- Signals to an inductive switch that a gripper's jaws are fully open; one per gripper, 600 a year.
- Positions are from the jaw's nose (x, outward) and underside (z).
- Switch: 35 mm from the gripper's centre, face at z −3, 1.5 mm range on steel. It is on with the target over its axis and off once the edge is 1.5 mm clear.
- The nose is at radius 12 when open, and at 9 or less with a part held. The signal must then be off.
- Slot in the jaw: 12.4 wide, z 2 to 6, round end at x 20.8, open at x 38. Its neck, 8.4 wide, runs on inward to x 11.8.
- An M5 hole breaks through the slot's roof at x 32.5.
- Under the jaw is a way 8.1 wide and 2.4 deep.
- Set by sliding; locked with a key from the rear, jaws open. A switch clamp hides everything inside radius 42.

With the jaws open the switch looks at x 23; with the largest part held, at x 26. The outer edge of the vane must therefore lie between 23 and 24.5, and I set it at 23.5.

That is so far in that the 5 mm vane hangs from a rib reaching inward past the round end of the slide, in the slot's neck. It stands 2 mm below the jaw, for a 1 mm gap.

The slide is 12.2 x 3.8 mm and the whole piece 16 mm long, in free-cutting steel, milled and blackened. One M3 thread runs through it. The set screw bears on the slot's roof and presses the slide onto the lips, so no hole in the jaw is needed.

The thread sits 3.1 mm to one side, so that most of the screw's end meets roof and not the M5 hole. With the jaws open it is 44 mm from the centre, clear of the clamp.

The model, in build123d:

```python
"""Open target. Reports the release. Its own set screw bears on the slot's roof and presses it onto the lips.

x = 0 at the centre of the slide's round end, which is 28.5 out from the jaw's nose as set; z = 0 on the jaw's underside.
"""

from math import cos, radians, sin, tan
from build123d import *

PLAY = 0.06  # running fits, of which the hard anodising takes half; each jaw is ground to its own guide
PITCH = {2.5: 0.45, 3: 0.5, 4: 0.7, 5: 0.8}
THREAD_LEAD = 0.2
CARBIDE_POINT = 140
GUIDE_Z = 26
FINGER_SEAT_Z = 14
SLOT_H = 4
SLOT_Z = 4
SLOT_FLOOR = SLOT_Z - SLOT_H / 2
LOCK_SCREW = 3
FINGER_L = 48
TARGET_W, TARGET_T, RIB_T = 12.2, 3.8, 1.8
VANE_L, VANE_W, VANE_CORNER, VANE_PROUD = 5, 7.4, 2.4, 2  # only the vane comes within the sensor's range
OPEN_L, OPEN_VANE_X, OPEN_RIB_X, OPEN_CORNER = 6, -7.5, 1, 2.5
OPEN_SCREW_AT = (3.5, 3.1)
JAW_Z = GUIDE_Z + PLAY / 2
FINGERTIP_Z = JAW_Z + FINGER_SEAT_Z + FINGER_L
OUTWARD = (Align.MIN, Align.CENTER)


def turned(angle, x, y=0):
    """The point x, y of a frame that is turned by angle about the centre line."""
    c, s = cos(radians(angle)), sin(radians(angle))
    return x * c - y * s, x * s + y * c


def tap_drill(size):
    return round(size - PITCH[size], 2)


def point_length(d, point=CARBIDE_POINT):
    return d / 2 / tan(radians(point / 2))


class Revolved(BasePartObject):
    """A solid of revolution about z, from the corners (radius, z) of its half section."""

    def __init__(self, *corners, mode=Mode.ADD):
        section = Face(Wire.make_polygon([(r, 0, z) for r, z in corners]))
        super().__init__(Solid.revolve(section, 360, Axis.Z), mode=mode)


class TappedHole(Revolved):
    """A tapped hole along -z: lead-in, thread at its major diameter, and the tap drill's hole beyond."""

    def __init__(self, size, thread, drilled=None, point=CARBIDE_POINT):
        r, core = size / 2, tap_drill(size)
        end = [(0, -thread)]
        if drilled:
            end = [(core / 2, -thread), (core / 2, -drilled), (0, -drilled - point_length(core, point))]
        super().__init__((0, 0), (r + THREAD_LEAD, 0), (r, -THREAD_LEAD), (r, -thread), *end, mode=Mode.SUBTRACT)


def slide_plan(start, end, corner):
    """Round at its inner end like the slot, and cut off square where that would stand beyond start."""
    with BuildSketch() as plan:
        Rectangle(end, TARGET_W, align=OUTWARD)
        fillet(plan.vertices().group_by(Axis.X)[-1], corner)
        with BuildLine():
            nose = CenterArc((0, 0), TARGET_W / 2, 90, 180)
            Line(nose @ 1, nose @ 0)
        make_face()
        split(bisect_by=Plane.YZ.offset(start))
    return plan.sketch


def rib_plan(start, end):
    with BuildSketch() as plan:
        with Locations((start, 0)):
            RectangleRounded(end - start, VANE_W, VANE_CORNER, align=OUTWARD)
    return plan.sketch


def target_plans(length, corner, vane_x, rib_end):
    """The outlines of slide, rib and vane."""
    start = vane_x - VANE_L / 2
    return slide_plan(start, length, corner), rib_plan(start, rib_end), rib_plan(start, start + VANE_L)


OPEN_PLANS = target_plans(OPEN_L, OPEN_CORNER, OPEN_VANE_X, OPEN_RIB_X)


def target_blank(slide, rib, vane):
    """A slide for the jaw's T-slot, a rib in the slot's neck, and on that the vane that passes over the sensor."""
    with BuildPart() as blank:
        for plan, z, height in ((slide, SLOT_FLOOR, TARGET_T), (slide & rib, RIB_T, SLOT_FLOOR - RIB_T), (rib, 0, RIB_T), (vane, -VANE_PROUD, VANE_PROUD)):
            with BuildSketch(Plane.XY.offset(z)):
                add(plan)
            extrude(amount=height)
    return blank.part


HANG = Location((0, 0, FINGERTIP_Z), (180, 0, -90))


def point(angle, x, y, z):
    """A point of the gripper's frame, as it hangs."""
    return [round(v, 3) for v in (HANG * Pos(*turned(angle, x, y), z)).position]


blank = target_blank(*OPEN_PLANS)
with BuildPart() as target:
    add(blank)
    with Locations((*OPEN_SCREW_AT, SLOT_FLOOR + TARGET_T)):
        TappedHole(LOCK_SCREW, TARGET_T)

result = target.part
```
